- In a dip coater's frame, this cross-member ties two uprights together and carries the lifting unit on its front.
- Datum: the middle of the cross-member; x runs along it.
- Uprights: faces at x = ±77.5 mm. One M8 screw comes through each on the centre line and reaches 18 mm further.
- Lifting unit: its flat back lies on the front face, with two M6 threads, 11 mm deep, at x = ±20 mm on the centre line. Its screws must go in from behind.
- At the top position, two 8 mm pins stand 5 mm out of that back at x = ±11 mm. The unit should hang on them while its screws are started. A cable clip with an M4 screw sits behind, at x = 0.
- Load in a jam: 180 N forward, 100 N down.
- 72 a year, all alike: three to a coater, one above another.

All three positions use one piece, so it must offer threads at its ends, a ledge for the pins and a seat for the clip. A 40 × 40 mm slotted profile in 6063-T6 has the ledge and the seat as bought, and a 6.8 mm core ready to be tapped for the threads. The 8.2 mm slot in front takes the 8 mm pins, and the one behind takes a nut for the clip.

It is sawn, then milled to 155 mm, since its length and square ends set the gap between the uprights. The core is tapped M8, 21 mm deep, at each end.

Two 6.6 mm holes at ±20 mm run from back to front. Their counterbores are 13 mm deep, so the M6 heads bear on the core behind the 12.2 mm slot, where the lips can't spring.

The forward pull bends it with 90 N × 57.5 mm = 5.2 N m. At a section modulus of about 5,500 mm³ that is 1 MPa.

CAD program (CadQuery, mm):

```python
"""Rung, the cross-member. Its length, x in the brief, runs along z here; its back faces +y."""

import cadquery as cq

PROFILE, PROFILE_R, CORE = 40, 3, 6.8  # 40 x 40 profile, slot 8, core for M8
SLOT_OPEN, SLOT_LIP, SLOT_WIDE, SLOT_DEEP, SLOT_FLOOR = 8.2, 4.5, 20.4, 12.2, 11.6  # takes slot-8 nuts
VOID, VOID_AT = 5.6, 15
POST_PITCH = 195
RUNG_L = POST_PITCH - PROFILE
PROFILE_SUNK = 13  # screw heads bear on the core
MOUNT_X = 20
CLEAR = {2.5: 2.9, 3: 3.4, 4: 4.5, 5: 5.5, 6: 6.6, 8: 9}
COUNTERBORE = {3: 6, 4: 8, 5: 10, 6: 11, 8: 14}
BOTH = (-1, 1)


def frame_profile():
    face, neck, wide, floor = PROFILE / 2, SLOT_OPEN / 2, SLOT_WIDE / 2, SLOT_FLOOR / 2
    half = [(face - SLOT_DEEP, floor), (face - SLOT_DEEP + wide - floor, wide), (face - SLOT_LIP, wide), (face - SLOT_LIP, neck), (face + 1, neck)]
    slot = (
        cq.Workplane("XY", origin=(0, 0, -RUNG_L / 2))
        .polyline([(x, -y) for x, y in half] + half[::-1])
        .close()
        .extrude(RUNG_L)
    )
    voids = (
        cq.Workplane("XY")
        .rarray(2 * VOID_AT, 2 * VOID_AT, 2, 2)
        .box(VOID, VOID, RUNG_L)
        .edges("|Z")
        .fillet(1)
    )
    profile = cq.Workplane("XY").box(PROFILE, PROFILE, RUNG_L).edges("|Z").fillet(PROFILE_R)
    for i in range(4):
        profile = profile.cut(slot.rotate((0, 0, 0), (0, 0, 1), 90 * i))
    return profile.cut(voids).faces(">Z").workplane(origin=(0, 0, 0)).hole(CORE)


rung = frame_profile()

# M6 clearance holes, sunk from the back
rung = (
    rung.copyWorkplane(cq.Workplane("ZX", origin=(0, PROFILE / 2, 0)))
    .pushPoints([(s * MOUNT_X, 0) for s in BOTH])
    .cboreHole(CLEAR[6], COUNTERBORE[6], PROFILE_SUNK)
)

# M8 threads in the ends of the core
for end in ("<Z", ">Z"):
    rung = rung.faces(end).workplane(origin=(0, 0, 0)).hole(8, 21)

result = rung
```
